The cabinet of a mobile robot needs a floor. It ties four posts, which carry the arm, to two cross bars on the vehicle, and the electrics stand on it. 40 a year, indoors.

From the plate's centre, in mm:
- Posts above, 40 square, M8 from below: (±160, ±195).
- Bars below, 30 wide, ending at y = ±180, M8 from above: (±160, ±60).
- Controller, M5: x = 5 and 115, y = ±159.
- M4 for wall rails (±100, ±223.5), fan (±45, 181) and fuse block (-147 and -43, -145).
- Vehicle skins below, M3 from above: (±296, ±30).
- Cables rise about (-95, 0) and need some 60 x 180.

The cabinet's side walls stand at y = ±234, with corners cut from (190, 234) to (268, 190). From there the end walls bow outward and reach x = ±323 in the middle. The posts bring 500 N of weight and a moment of up to 204 Nm from any side.

Everything here meets one flat plane, so the floor is a single laser-cut plate of 6061-T6, 6.35 mm thick, with no folds or welds.

The worst post load comes with the moment toward one corner: 204 x √((1 / 0.64)² + (1 / 0.78)²) = 412 N, which makes 412 + 125 = 537 N down on that post and 412 - 125 = 287 N up on the opposite one. The post's axis stands 15 mm beyond the bar's end, so under the push a 40 mm wide strip bends with 8.1 Nm, about 30 MPa. The pull is harder on the plate, because only the bar screws hold it down, 135 mm from the post's axis: it bends with 39 Nm. A 40 mm wide strip, less the 9 mm screw hole, would bear that alone at 186 MPa, and 6061-T6 yields at no less than 240 MPa, so 6.35 mm is enough. The thickness also gives the M4 and M5 devices threads in the plate itself, so nobody has to hold nuts underneath.

The outline follows the cabinet's plan about 3 mm inside its walls, which leaves room for the sheet metal. The post screws are countersunk from below, because the vehicle's top lies close under the plate. The cable window is 70 x 190 mm with 15 mm corners, so that an edge strip can be pushed round it.

The model, in build123d:

```python
"""Floor plate."""

from functools import cache
from math import radians, tan
from typing import NamedTuple
from build123d import *

GAUGE_16 = 1.52
PLATE_6 = 6.35
PITCH = {2: 0.4, 2.5: 0.45, 3: 0.5, 4: 0.7, 5: 0.8, 6: 1, 8: 1.25, 10: 1.5}
CLEARANCE = {2: 2.4, 2.5: 2.9, 3: 3.4, 4: 4.5, 5: 5.5, 6: 6.6, 8: 9, 10: 11}
HEAD = {2: 3.8, 2.5: 4.5, 3: 5.5, 4: 7, 5: 8.5, 6: 10, 8: 13, 10: 16}
RIB_SCREWS = [(296, -30), (296, 30)]
LOAD_BAR_X = 160
LOAD_BAR_BOLT = 60
CABINET = (190, 234, 268, 190, 323, 234)
POSTS = [(x, y) for x in (-160, 160) for y in (-195, 195)]
RAIL_FOOT = (100, 9)
CONTROLLER_X = 60
CONTROLLER_SCREWS = [(x, y) for x in (-55, 55) for y in (-159, 159)]
FAN_FEET = [(-45, 181), (45, 181)]
FLOOR_WINDOW = (-95, 70, 190)
FUSE_AT = (-95, -145)
FUSE_SCREWS = [(-52, 0), (52, 0)]


class Bore(NamedTuple):
    """One hole: its mouth, the way in, its size, and what is done to it."""
    at: Vector
    way: Vector
    d: float
    depth: float
    kind: str = "plain"
    blind: bool = False
    sink: float = 0
    counter: tuple = (0, 0)

    @property
    def drill_depth(self):
        """A blind thread is drilled three pitches deeper, a blind reamed hole one millimetre."""
        return self.depth + self.blind * (3 * PITCH[self.d] if self.kind == "tap" else self.kind == "ream")


X, Y, Z = Vector(1, 0, 0), Vector(0, 1, 0), Vector(0, 0, 1)
CUT = Mode.SUBTRACT


def on(face, level, points):
    """Mouths on the face that looks along "+z", "-x" and so on; points give the other two coordinates."""
    axis = "xyz".index(face[1])
    return [(Vector(*p[:axis], level, *p[axis:]), (X, Y, Z)[axis] * (-1 if face[0] == "+" else 1)) for p in points]


def clear(size, depth, mouths, counter=0):
    return [Bore(*m, CLEARANCE[size], depth, counter=(HEAD[size] + 1, counter) if counter else (0, 0)) for m in mouths]


def sunk(size, depth, mouths):
    return [Bore(*m, CLEARANCE[size], depth, sink=2.24 * size) for m in mouths]


def tapped(size, depth, mouths, blind=False):
    return [Bore(*m, size, depth, "tap", blind) for m in mouths]


@cache
def hole_shape(d, depth, kind, blind, sink, counter):
    mouth = max(d, sink, counter[0]) / 2
    points = [(0, -0.01), (mouth, -0.01)]
    if sink:
        points += [(mouth, 0), (d / 2, (sink - d) / 2)]
    if counter[0]:
        points += [(mouth, counter[1]), (d / 2, counter[1])]
    points.append((d / 2, depth))
    if blind:
        core = {"tap": d - PITCH.get(d, 0), "ream": d - 0.2, "plain": d}[kind] / 2
        depth = Bore(Z, Z, d, depth, kind, blind).drill_depth
        points += [(core, points[-1][1]), (core, depth)] * (kind != "plain")
        depth += core / tan(radians(59))
    return Solid.revolve(Face(Wire.make_polygon([(r, 0, z) for r, z in [*points, (0, depth)]])), 360, Axis.Z)


def drilled(builder, **patterns):
    """Cuts the named hole patterns and gives the finished piece, which keeps their table."""
    tools = [hole_shape(*h[2:]).moved(Plane(h.at, z_dir=h.way).location) for holes in patterns.values() for h in holes]
    add(tools, mode=CUT)
    piece = builder.part
    piece.holes = patterns
    return piece


def outline(points):
    """A polygon; a third number rounds that corner."""
    flat = [p[:2] for p in points]
    turning = sum(a[0] * b[1] - a[1] * b[0] for a, b in zip(flat, flat[1:] + flat[:1]))
    face = Face(Wire.make_polygon(flat if turning > 0 else flat[::-1]))
    for p in points:
        if len(p) > 2 and p[2]:
            face = face.fillet_2d(p[2], [face.vertices().sort_by_distance((*p[:2], 0))[0]])
    return face


def oblong(x0, x1, y0, y1, radius=0):
    return outline([(x0, y0, radius), (x1, y0, radius), (x1, y1, radius), (x0, y1, radius)])


def prism(sketch, low, high, axis="z", mode=Mode.ADD):
    """Extrudes one sketch or several along an axis; they are drawn in the other two coordinates."""
    plane, way = {"x": (Plane.YZ, X), "y": (Plane.XZ, Y), "z": (Plane.XY, Z)}[axis]
    faces = [f.moved(Location(way * low) * plane.location) for s in (sketch if isinstance(sketch, list) else [sketch]) for f in s.faces()]
    extrude(faces, amount=high - low, dir=way, mode=mode)


def cable_window(window, grow=0):
    x, long, wide = window
    return oblong(x - long / 2 - grow, x + long / 2 + grow, -wide / 2 - grow, wide / 2 + grow, 15 + grow)


def plan(row, inset=0):
    """The eight-sided plan of vehicle and cabinet, drawn in by inset."""
    x1, y1, x2, y2, long, wide = (v - inset * share for v, share in zip(row, (0.3, 1, 0.72, 0.74, 1, 1)))
    edges = []
    for s in (1, -1):
        a, b, c, d, e = [(s * x, s * y) for x, y in ((-x1, -y1), (x1, -y1), (x2, -y2), (x2, y2), (x1, y1))]
        edges += [Edge.make_three_point_arc(a, (0, -s * wide), b) if wide > y1 else Edge.make_line(a, b),
                  Edge.make_line(b, c), Edge.make_three_point_arc(c, (s * long, 0), d), Edge.make_line(d, e)]
    return Face(Wire(edges))


def both_ends(points):
    return sorted({(s * x, v) for x, v in points for s in (-1, 1)})


def both_sides(points):
    return sorted({(x, s * y) for x, y in points for s in (-1, 1)})


PANEL_Y = CABINET[1] - GAUGE_16
RAIL_SCREWS = both_sides(both_ends([(RAIL_FOOT[0], PANEL_Y - RAIL_FOOT[1])]))


def make_floor_plate():
    top = ("+z", PLATE_6)
    with BuildPart() as plate:
        prism(plan(CABINET, 3), 0, PLATE_6)
        prism(cable_window(FLOOR_WINDOW), 0, PLATE_6, mode=CUT)
        return drilled(plate, posts=sunk(8, PLATE_6, on("-z", 0, POSTS)),
                       bars=clear(8, PLATE_6, on(*top, both_sides(both_ends([(LOAD_BAR_X, LOAD_BAR_BOLT)])))),
                       small=tapped(4, PLATE_6, on(*top, RAIL_SCREWS + FAN_FEET + [(FUSE_AT[0] + u, FUSE_AT[1] + v) for u, v in FUSE_SCREWS])),
                       skins=clear(3, PLATE_6, on(*top, both_ends(RIB_SCREWS))),
                       controller=tapped(5, PLATE_6, on(*top, [(CONTROLLER_X + u, v) for u, v in CONTROLLER_SCREWS])))


result = make_floor_plate()
```
